As the fixed ring of a gripper's planetary stage, this gear takes a reaction of 4.5 N m into an aluminium housing, in places only 1.5 thick, that may run 40 K above room temperature. Its seat is a 38 H6 bore, entered from below, that ends at a shoulder; measured down from there, three planets with 48 teeth of module 0.3 and a profile shift of -0.4 run from 1.5 to 5.5 on a 9 mm radius, and a carrier flange 28.5 across turns above them. The mesh needs 108 teeth, the planets enter from below after the ring is in, and 300 rings a year are wanted.

Hardening would distort a thin ring, so it is turned from 42CrMo4 tube already quenched and tempered, and the teeth are cut last. They run right through, which suits wire-cutting; 300 a year hardly pays for a broach.

A press alone holds it, without keys or screws. Between its chamfers 5.2 of its width bears. With a friction of 0.1, 4.5 N m needs 2 × 4500 / (0.1 × π × 38² × 5.2) = 3.8 MPa. The outside is 38.09 h7, so at least 0.049 of tightness remains at the limits. A housing 40 K warm takes 0.017 of that. The 0.032 left gives an estimated 6 MPa in so thin a housing, to be tested.

The ring is 5.6 wide and covers the planets with 0.1 to spare below. About 2.6 of steel stands behind the tooth roots. The 31.6 bore clears the carrier flange by 1.5. A 0.4 chamfer on the lower tooth ends guides the planets into mesh.

CAD program (build123d, mm):

```python
"""Ring gear. z runs up from its lower end; the upper end, at 5.6, meets the shoulder of the housing's seat."""

from math import acos, cos, degrees, hypot, pi, radians, sin, tan
from build123d import *

MODULE = 0.3
RING_TEETH = 108
SHIFT = 0.4
RING_BACKLASH = 0.015
TOOTH_LEAD = 0.4  # chamfer on the ends of the teeth, by which they find their mesh
RING_D, RING_W, RING_TIGHT = 38, 5.6, 0.09


def polar(r, angle):
    return r * cos(radians(angle)), r * sin(radians(angle))


RING_BORE = MODULE * (RING_TEETH - 2 - 2 * SHIFT)
RING_FIT = RING_D + RING_TIGHT
RING = [(RING_BORE / 2, 0, TOOTH_LEAD), (RING_FIT / 2, 0, 0.2), (RING_FIT / 2, RING_W, 0.2), (RING_BORE / 2, RING_W)]


def broken(points):
    """The corners of a half section, with its chamfers."""
    corners = []
    for before, (r, z, *size), after in zip(points[-1:] + points, points, points[1:] + points[:1]):
        for other in (before, after) if size else ():
            step = size[0] / hypot(other[0] - r, other[1] - z)
            corners.append((r + (other[0] - r) * step, z + (other[1] - z) * step))
        if not size:
            corners.append((r, z))
    return corners


def half_section(points):
    with BuildSketch(Plane.XZ) as section:
        Polygon(*broken(points), align=None)
    return section.sketch


def gear_outline(teeth, shift, root_r, tip_r, thicker=0.0):
    """Involute teeth of 20 degrees, the first on +x."""
    pitch_r, pressure = MODULE * teeth / 2, radians(20)
    base_r = pitch_r * cos(pressure)

    def half(r):
        roll = acos(min(base_r / r, 1))
        thickness = MODULE * (pi / 2 + 2 * shift * tan(pressure)) + thicker
        return degrees(thickness / (2 * pitch_r) + tan(pressure) - pressure - tan(roll) + roll)

    flank = [(r, half(r)) for r in (root_r, (root_r + tip_r) / 2, tip_r)]
    with BuildLine() as tooth:
        rising = ThreePointArc(*[polar(r, -a) for r, a in flank])
        falling = ThreePointArc(*[polar(r, a) for r, a in flank[::-1]])
        Line(rising @ 1, falling @ 0)
        Line(falling @ 1, polar(root_r, 360 / teeth - half(root_r)))
    return Face(Wire([edge.rotate(Axis.Z, 360 * k / teeth) for k in range(teeth) for edge in tooth.edges()]))


def ring_gaps():
    return gear_outline(RING_TEETH, -SHIFT, RING_BORE / 2 - 0.01, RING_BORE / 2 + 2.25 * MODULE, RING_BACKLASH)


# Cut in the steel as sold, quenched and tempered, so no quench distorts the teeth. In this lot they would be wire-cut, not broached
with BuildPart() as ring:
    revolve(half_section(RING), Axis.Z)
    extrude(ring_gaps(), RING_W, dir=(0, 0, 1), mode=Mode.SUBTRACT)

result = ring.part
```
